Closes one latch in a wafer box's door; the same part must serve left and right. Datum: key axis, +x to the door's near side edge; depths in mm behind the door's face.
- Key: head 13.5 x 5 enters, turns 90° and pulls with 20 N.
- Cam: its wheel, radius 22.5 to 27, reaches the face and must be open to fingers. It is cut down to 3.25 deep where a bridge 18 wide, from the -x side, crosses it during the turn. It needs stops at radius 14.5, in slots 9.25 wide, for 1.7 N m.
- Two arms, 26 wide, slide along y with their tops at 6.5 and must be held down.
- A leaf spring at x = -30.5, 112 long, needs room from 8 to 3.3.
- Door: floor at 15. Plain posts, 5 across and 6 high, at (±14.5, 0), (-50, -94), (-67, 0), (-61, 56), (-21, 98). Rim windows 13 wide at x = 44.5, y = ±68, from 10.2 to 14.2 deep. A round pad, 60 across, at (-59, 105); the door's raised middle starts at x = -79.
- Comes off for washing. 200,000 a year.

The key has to pull on something fixed, so a hub with a 14 x 5.3 mm slot stands in the middle of the wheel. One bridge, 18 mm wide, joins it to the plate, and the rest of the opening, radius 45 mm, is left for fingers.

Under the hub, two legs press on the door's posts. They have to carry the key's pull, which a test must prove, and also stop the cam, each with 1700 / (2 x 14.5) = 59 N. Without their grip the bridge would bear 33 MPa but sag by millimetres.

Four more legs hold the ears, and two hooks snap into the rim. Sockets press by 0.1 mm on flats; all but the first have flats along one line only, so the pitch may vary. The cover prises off again.

A 3 mm polycarbonate plate has a skirt 8.5 mm deep, cut back to clear the arms by 0.25 mm and opened for the spring. Turned by 180°, the cover fits the other side.

CAD program (build123d, mm):

```python
"""Latch cover."""

from math import atan2, degrees
from build123d import *

DOOR_W = 365
KEY_X, KEY_SLOT = 129, (5.3, 14)
PIN_X = 70
PIN_Y = 105
DRAFT, RIB_DRAFT = 1, 0.55
PLAY, WIDE_PLAY, GRIP = 0.25, 0.4, 0.1  # running fit, fit of features far apart, and interference of a tight post
POST_D, POST_L, BOSS_D = 5, 6, 9  # plain posts and the sockets that press on them
SHEET = 3  # thickness of the cover's plate
FLOOR = -15
RIM_IN = -9
PAD_D = 60
HUB_R = 22.2
KEY_POST_X = 14.5
ARM_W = 26
ARM_TOP = -6.5
COVER_Y, COVER_OUT, COVER_IN, COVER_R, COVER_DEPTH, BRIM = 104, 39, 64, 273, 8.5, (7, 2)
OPENING_R, BRIDGE_W, WINDOW, WINDOW_Y = 45, 18, (7, 13), 75
EARS = [(-50, -94), (-67, 0), (-61, 56), (-21, 98)]
COVER_POSTS, COVER_FEET = [(KEY_POST_X, 0), (-KEY_POST_X, 0), *EARS], [(31, 96), (31, -96)]
HOOK_Y, HOOK_W, HOOK_Z = 68, 12, -10.3
LEAF_X = -30.5
LEAF_Y = 50


def outline(corners, mirrored=False):
    """A face through (x, y, radius) corners; mirrored adds their images at -x."""
    corners = [(*c, 0)[:3] for c in corners]
    corners += [(-x, y, r) for x, y, r in reversed(corners) if mirrored and x]
    if sum(a[0] * b[1] - a[1] * b[0] for a, b in zip(corners, corners[1:] + corners)) < 0:
        corners.reverse()
    with BuildSketch(mode=Mode.PRIVATE) as sketch:
        Polygon(*[c[:2] for c in corners], align=None)
        for x, y, r in corners:
            if r:
                fillet(sketch.vertices().sort_by_distance((x, y))[0], r)
    return sketch.face()


def drafted(plane, sketch, amount, angle=DRAFT):
    """An intricate sketch, extruded from the plane and narrowing by the angle."""
    prisms = [Solid.extrude(plane * face, plane.z_dir * amount) for face in sketch.faces()]
    walls = lambda prism: [f for f in prism.faces() if abs(f.normal_at().dot(plane.z_dir)) < 0.5]
    return [prism.draft(walls(prism), plane, angle if amount > 0 else -angle) for prism in prisms]


def sockets(places, level, grip=GRIP):
    """Bores whose flats press on the posts: three in the first, and in the others two that lie along the line to it, so that the pitch may differ."""
    (x0, y0), *others = places
    with BuildPart(mode=Mode.PRIVATE) as bores:
        with BuildSketch(Plane.XY.offset(level)):
            with Locations(*places):
                Circle(POST_D / 2 + WIDE_PLAY)
        extrude(amount=POST_L + PLAY, taper=RIB_DRAFT)
        with BuildSketch(Plane.XY.offset(level)):
            with Locations((x0, y0)):
                RegularPolygon((POST_D - grip) / 2, 3, major_radius=False)
            with Locations(*[Location((x, y, 0), degrees(atan2(y - y0, x - x0))) for x, y in others]):
                Rectangle(BOSS_D, POST_D - grip)
        extrude(amount=POST_L + PLAY, mode=Mode.INTERSECT)
    return bores.part


def cover_shape(inset):
    with BuildSketch(mode=Mode.PRIVATE) as shape:
        with Locations((COVER_R - COVER_IN, 0)):
            Circle(COVER_R - inset)
        with Locations((COVER_OUT - inset, 0)):
            Rectangle(KEY_X, 2 * (COVER_Y - inset), align=(Align.MAX, Align.CENTER), mode=Mode.INTERSECT)
        with Locations((PIN_X - KEY_X, PIN_Y)):
            Circle(PAD_D / 2 + 8 + inset, mode=Mode.SUBTRACT)
        Circle(OPENING_R + inset, mode=Mode.SUBTRACT)
        corners = shape.vertices().sort_by_distance((-COVER_IN, -COVER_Y))
        fillet(corners[1:], 3 - inset)
        fillet(shape.vertices().sort_by_distance((-COVER_IN, -COVER_Y))[0], 12 - inset)
    return shape.sketch


def cover_brim():
    """The low step along the cover's curved edge, from ear to ear."""
    with BuildSketch(mode=Mode.PRIVATE) as brim:
        with Locations((COVER_R - COVER_IN, 0)):
            Circle(COVER_R + BRIM[0])
            Circle(COVER_R - 1, mode=Mode.SUBTRACT)
        with Locations((0, EARS[0][1])):
            Rectangle(KEY_X, EARS[2][1] - EARS[0][1], align=(Align.MAX, Align.MIN), mode=Mode.INTERSECT)
    return brim.sketch


under, shape = Plane.XY.offset(-SHEET), cover_shape(0)
with BuildPart() as cover:
    add(drafted(under, shape, SHEET) + drafted(under, shape, SHEET - COVER_DEPTH))
    add(drafted(Plane.XY.offset(-COVER_DEPTH), cover_shape(2), COVER_DEPTH - SHEET), mode=Mode.SUBTRACT)
    with BuildSketch(Plane.XY.offset(ARM_TOP + PLAY)):  # the skirt holds the arms down
        Rectangle(ARM_W + 8, 3 * COVER_Y)
    extrude(amount=-COVER_DEPTH, taper=-DRAFT, mode=Mode.SUBTRACT)
    with BuildSketch(under):  # and leaves room for the detent spring
        with Locations((LEAF_X - 10, 0)):
            Rectangle(30, 2 * LEAF_Y)
    extrude(amount=-COVER_DEPTH, taper=-DRAFT, mode=Mode.SUBTRACT)
    with BuildSketch(Plane.XY.offset(-COVER_DEPTH)):
        add(cover_brim())
    extrude(amount=BRIM[1])

    # the key's head turns behind the slot in this hub, and can then pull the door
    with BuildSketch(under):
        Circle(HUB_R)
        with Locations(*EARS):
            Circle(BOSS_D / 2)
        Rectangle(OPENING_R + 2, BRIDGE_W, align=(Align.MAX, Align.CENTER))
        Rectangle(*KEY_SLOT, mode=Mode.SUBTRACT)
    extrude(amount=SHEET)
    with BuildSketch(under):
        with GridLocations(1, 2 * WINDOW_Y, 1, 2):
            Rectangle(*WINDOW)
        with Locations((-OPENING_R, 0)), GridLocations(1, 2 * BRIDGE_W, 1, 2):
            SlotOverall(20, 5)
    extrude(amount=SHEET, mode=Mode.SUBTRACT)
    with BuildSketch(under):  # legs that press on the door's posts, and two plain feet; the hub's legs stop the cam
        with Locations(*COVER_POSTS, *COVER_FEET):
            Circle(BOSS_D / 2)
    extrude(amount=FLOOR + SHEET, taper=RIB_DRAFT)
    add(sockets(COVER_POSTS, FLOOR), mode=Mode.SUBTRACT)
    for places, height in ((COVER_POSTS[:2] + COVER_FEET, -FLOOR - SHEET), (EARS, -FLOOR)):
        with BuildSketch(Plane.XY.offset(FLOOR)):
            with Locations(*places):
                Circle(POST_D / 2 - 0.1)
        extrude(amount=height, taper=DRAFT, mode=Mode.SUBTRACT)
    rim = DOOR_W / 2 + RIM_IN - KEY_X
    with BuildSketch(Plane.XZ.offset(HOOK_Y), Plane.XZ.offset(-HOOK_Y)):  # hooks that snap into the door's rim
        add(outline([(COVER_OUT - 1, 0), (rim - 0.55, 0), (rim - 0.35, HOOK_Z), (rim + 0.6, HOOK_Z), (rim + 0.6, HOOK_Z - 0.5), (rim - 1.1, HOOK_Z - 3),
                     (rim - 1.9, HOOK_Z - 3), (rim - 2.1, -SHEET), (COVER_OUT - 1, -SHEET)]))
    extrude(amount=HOOK_W / 2, both=True)

result = cover.part
```
